- The tail's half of a hand-tightened joint between a drone's boom tube and its tail. Three wires cross the joint. The tail stands on two booms with one such joint on each, so neither joint can turn and no key is needed.
- Datum: the joint face, measured aft.
- Boom's half: a flange 28 mm across that bears on the joint face, a pilot 20 mm long, which is 19.85 mm across for the first 4 mm and then tapers to 19 mm at its end chamfer, and a collar nut M30 x 1.5 that reaches 13 mm aft.
- Electrical insert: 15.9 mm across, 10 mm long, mating face at 21 mm. Its wires leave aft.
- Tail foot: a moulded nylon socket, 30 mm outside, whose front end must stop at 40 mm. Its bore narrows from 24.6 mm there to 23.85 mm at 75 mm, for bonding.
- Load: about 40 N of air load, 106 mm aft of the face, in any direction.
- Outdoors, opened on every outing. 400 a year for 200 aircraft.

Thread, pilot bore and insert seat must share one axis, so the body is turned from bar. Aluminium 6061-T6 keeps weight off the tail, and black anodising protects a thread that is used on every outing.

From the front the bore is 20 mm for 21 mm, which takes the pilot with 1 mm to spare. Then it is 16 mm for 11 mm, where the insert is bonded. Behind that it opens to 20 mm again for solder joints and wires. A small lead-in at the mouth helps the pilot in.

The M30 x 1.5 thread is 12 mm long and ends in a relief groove. Behind it the body is 28 mm across up to 40 mm, where a shoulder stops on the nylon socket. A 23.8 mm shank, 35 mm long, is bonded inside.

The shank's wall is 1.9 mm. Even the full 40 N x 106 mm gives only 4,240 / 664 mm³ = 6.4 MPa, so the fits set the sizes.

The model, in build123d:

```python
"""Coupling body. The joint face is z = 0, and aft is -Z."""

from build123d import *

PLAY = 0.1  # round tabs, tubes and inserts in their holes
FLOOR_Z = 128
GEAR_TOP = 106
GEAR_POST_D = 28
SPIGOT_D = 8
INSERT_SPIGOT = 4
GEAR_SPIGOT = 10
JOINER_D = 20
OUTER_SPAR_D = 12
SPAR_BUSH = 12
SCREW_SHANK, SCREW_KNOB, SCREW_CLIP_Z = (7, 60), (16, 8), -31  # the clip lets the wing screw float clear of the wing, and no further
BLOCK = (18, 18, 12)
BLOCK_Z = -1.5
BUSH_D = 11
BUSH_HEAD = 14
BUSH_TOP = 17.5
BUSH_FOOT = -9.5
GUIDE_D = 5
GUIDE_Z = (-17, 9.5)
BOOM_SPAR_D = 20
SPACER = 12
TUBE_D = 25
TUBE_BORE = 23
COUPLING_THREAD = 30
COUPLING_PILOT = 20
COUPLING_SHANK = 24
COLLAR_D = 34
FERRULE_FLANGE = 4
INSERT_D = 16
RING_GROOVE = 27.4
RING_Z = -10
GEAR_POST = FLOOR_Z - GEAR_TOP
BUSH_SEAT = BLOCK_Z + BLOCK[2] - BUSH_FOOT
BUSH_LENGTH = BUSH_TOP - BUSH_FOOT
KNOB_END = -SCREW_SHANK[1] - SCREW_KNOB[1]
PROFILES = {
    "Gear post": ([(GEAR_POST_D, 0), (GEAR_POST_D, GEAR_POST - 0.5), (GEAR_POST_D - 1, GEAR_POST)], [(SPIGOT_D, GEAR_POST), (SPIGOT_D, 0)]),
    "Gear nut": ([(18, -2), (18, 0), (SPIGOT_D - PLAY, 0), (SPIGOT_D - PLAY, GEAR_SPIGOT - 0.5), (SPIGOT_D - 1, GEAR_SPIGOT)], [(5, GEAR_SPIGOT), (5, -2)]),
    "Flanged insert": ([(14, -2), (14, 0), (SPIGOT_D - PLAY, 0), (SPIGOT_D - PLAY, INSERT_SPIGOT - 0.3), (SPIGOT_D - 0.6, INSERT_SPIGOT)], [(5, INSERT_SPIGOT), (5, -2)]),
    "Wing screw": ([(SCREW_KNOB[0] - 1, KNOB_END), (SCREW_KNOB[0], KNOB_END + 0.5), (SCREW_KNOB[0], -SCREW_SHANK[1] - 0.5), (SCREW_KNOB[0] - 1, -SCREW_SHANK[1]),
                    (SCREW_SHANK[0], -SCREW_SHANK[1]), (SCREW_SHANK[0], SCREW_CLIP_Z), (5, SCREW_CLIP_Z), (5, SCREW_CLIP_Z + 0.8), (SCREW_SHANK[0], SCREW_CLIP_Z + 0.8),  # DIN 6799 size 5
                    (SCREW_SHANK[0], 0), (3.8, 0), (3.8, 2), (5, 2), (5, 15.4), (3.8, 16)], [(0, 16), (0, KNOB_END)]),
    "Guide pin": ([(GUIDE_D, GUIDE_Z[0]), (GUIDE_D, GUIDE_Z[1] - 4), (1.5, GUIDE_Z[1])], [(0, GUIDE_Z[1]), (0, GUIDE_Z[0])]),
    "Spar spacer": ([(TUBE_BORE - PLAY, 0), (TUBE_BORE - PLAY, SPACER - 0.5), (TUBE_BORE - 1, SPACER)], [(BOOM_SPAR_D + PLAY, SPACER), (BOOM_SPAR_D + PLAY, 0)]),
    "Boom bush": ([(BUSH_HEAD - 1, -BUSH_LENGTH), (BUSH_HEAD, 0.5 - BUSH_LENGTH), (BUSH_HEAD, -BUSH_SEAT), (BUSH_D - PLAY, -BUSH_SEAT), (BUSH_D - PLAY, -0.5), (BUSH_D - 1, 0)],
                  [(5.3, 0), (5.3, -BUSH_LENGTH)]),
    "Spar bush": ([(JOINER_D, 0), (JOINER_D, SPAR_BUSH - 0.5), (JOINER_D - 1, SPAR_BUSH)], [(OUTER_SPAR_D + PLAY, SPAR_BUSH), (OUTER_SPAR_D + PLAY, 0)]),
    "Boom sleeve": ([(28, -20), (29, -19.5), (29, -6), (31, -5), (31, 0), (28.4, 0), (28.4, 19.5), (27.4, 20)], [(TUBE_D + PLAY, 20), (TUBE_D + PLAY, -20)]),
    "Tube ferrule": ([(TUBE_BORE - 1, -34), (TUBE_BORE - PLAY, -33.5), (TUBE_BORE - PLAY, -FERRULE_FLANGE), (28, -FERRULE_FLANGE), (28, 0),
                      (COUPLING_PILOT - 0.15, 0), (COUPLING_PILOT - 0.15, 4), (COUPLING_PILOT - 1, 19), (COUPLING_PILOT - 2, 20)],  # a short land and a taper: it goes home 1.5 degrees askew
                     [(INSERT_D, 20), (INSERT_D, -34)]),
    "Coupling body": ([(COUPLING_SHANK - 1, -75), (COUPLING_SHANK - 0.2, -74.5), (COUPLING_SHANK - 0.2, -40), (28, -40), (28, -15), (27.6, -15), (27.6, -12), (COUPLING_THREAD, -12),
                       (COUPLING_THREAD, -1), (COUPLING_THREAD - 2, 0)],
                      [(COUPLING_PILOT + 1, 0), (COUPLING_PILOT, -0.5), (COUPLING_PILOT, -21), (INSERT_D, -21), (INSERT_D, -32), (COUPLING_PILOT, -32), (COUPLING_PILOT, -75)]),
    "Collar nut": ([(28, -34), (29, -33.5), (29, -20), (COLLAR_D, -17.5), (COLLAR_D, 12), (COLLAR_D - 2, 13)],
                   [(COUPLING_THREAD + 0.4, 13), (COUPLING_THREAD, 12.8), (COUPLING_THREAD, 0), (COUPLING_THREAD + 0.4, 0), (COUPLING_THREAD + 0.4, -FERRULE_FLANGE),
                    (TUBE_D + 0.3, -FERRULE_FLANGE), (TUBE_D + 0.3, RING_Z + 1), (RING_GROOVE, RING_Z + 1), (RING_GROOVE, RING_Z - 1), (TUBE_D + 0.3, RING_Z - 1), (TUBE_D + 0.3, -34)]),
}


def revolved(*runs):
    """A round piece about Z from runs of (diameter, z)."""
    with BuildPart() as piece:
        with BuildSketch(Plane.XZ):
            Polygon(*[(d / 2, z) for run in runs for d, z in run], align=None)
        revolve(axis=Axis.Z)
    return piece.part


result = revolved(*PROFILES['Coupling body'])
```
